At the front of a sextant's small telescope, this cell holds the objective and locks the barrel in its mount. The barrel's M22 x 0.5 thread stands 7 mm forward of the mount's flat front face, and the cell tightens against that face by hand; the lens is 20 mm across with a 2 mm rim, bulges 0.8 mm toward the front, and must sit with its flat rear 0.3 mm ahead of the barrel's end. The light must be limited to a 15 mm circle just in front of the lens so that no ray passes beside the sun shades, and the glass needs shelter from side light and fingers; 600 a year, for salt air.

Lens, stop and thread must share one axis, so a single turned brass piece does all three jobs. Its inside is blackened against stray light.

It is 27 mm across and 19 mm long. From the rear, 6 mm of M22 x 0.5 thread acts as a lock nut against the mount, with a relief beyond it. A 20.1 mm bore takes the lens, which is cemented on a 0.5 mm ledge and stays 0.3 mm clear of the barrel, so tightening never loads the glass.

In front of the ledge a 1 mm thick diaphragm leaves the 15 mm opening, 0.4 mm clear of the lens's crown. The first 7.5 mm is a hood with a 24 mm bore and 1.5 mm walls, which shades the glass and keeps fingers off it. Two shallow grooves run round the outside.

The part in OpenSCAD (millimetres):

```openscad
/*
Objective cell. Carries the objective, screws onto the barrel and locks the barrel in its mount.

z runs rearward from the hood's front rim; the mount's front face lies at z = 19.
*/

$fn = 96;

RELIEF = 1.5;
CELL_D = 27;
CELL_L = 19;
CELL_SEAMS = [6, 15];
SEAM = 0.5;
CELL_BORE = 24;
TUBE_D = 22;
TUBE_BORE = 19;
TUBE_START = 12;
APERTURE = 15;
DIAPHRAGM_T = 1;
OBJECTIVE = [20, 2];
LENS_ROOM = 0.3;
CELL_ROOT = TUBE_START - 0.5;
LENS_SEAT = TUBE_START - LENS_ROOM - OBJECTIVE[1] - 0.1;
HOOD = 7.5;
RIM_R = 0.5;

// Corners of a fine female thread, from its mouth to the far end of its relief.
function socket(d, mouth, root) =
    let (end = root + (mouth > root ? RELIEF : -RELIEF))
    [[d, mouth], [d, end], [d + 0.2, end], [d + 0.2, root]];

// A turned piece, from the corners [diameter, z] of its half section.
module turned(corners) {
    rotate_extrude()
        polygon([for (c = corners) [c[0] / 2, c[1]]]);
}

// Rounded outer edge of the front rim.
rim = [for (a = [0 : 7.5 : 90]) [CELL_D - 2 * RIM_R * (1 - sin(a)), RIM_R * (1 - cos(a))]];
seams = [for (z = CELL_SEAMS) each [[CELL_D, z - SEAM], [CELL_D - SEAM, z - SEAM], [CELL_D - SEAM, z], [CELL_D, z]]];
d = OBJECTIVE[0] + 0.1;
diaphragm = [[TUBE_BORE, HOOD + DIAPHRAGM_T], [APERTURE, HOOD + DIAPHRAGM_T], [APERTURE, HOOD], [CELL_BORE, HOOD]];
inside = concat(
    socket(TUBE_D, CELL_L, CELL_ROOT),
    [[d, CELL_ROOT], [d, LENS_SEAT], [TUBE_BORE, LENS_SEAT]],
    diaphragm,
    [[CELL_BORE, 0]]
);

turned(concat(rim, seams, [[CELL_D, CELL_L]], inside));
```
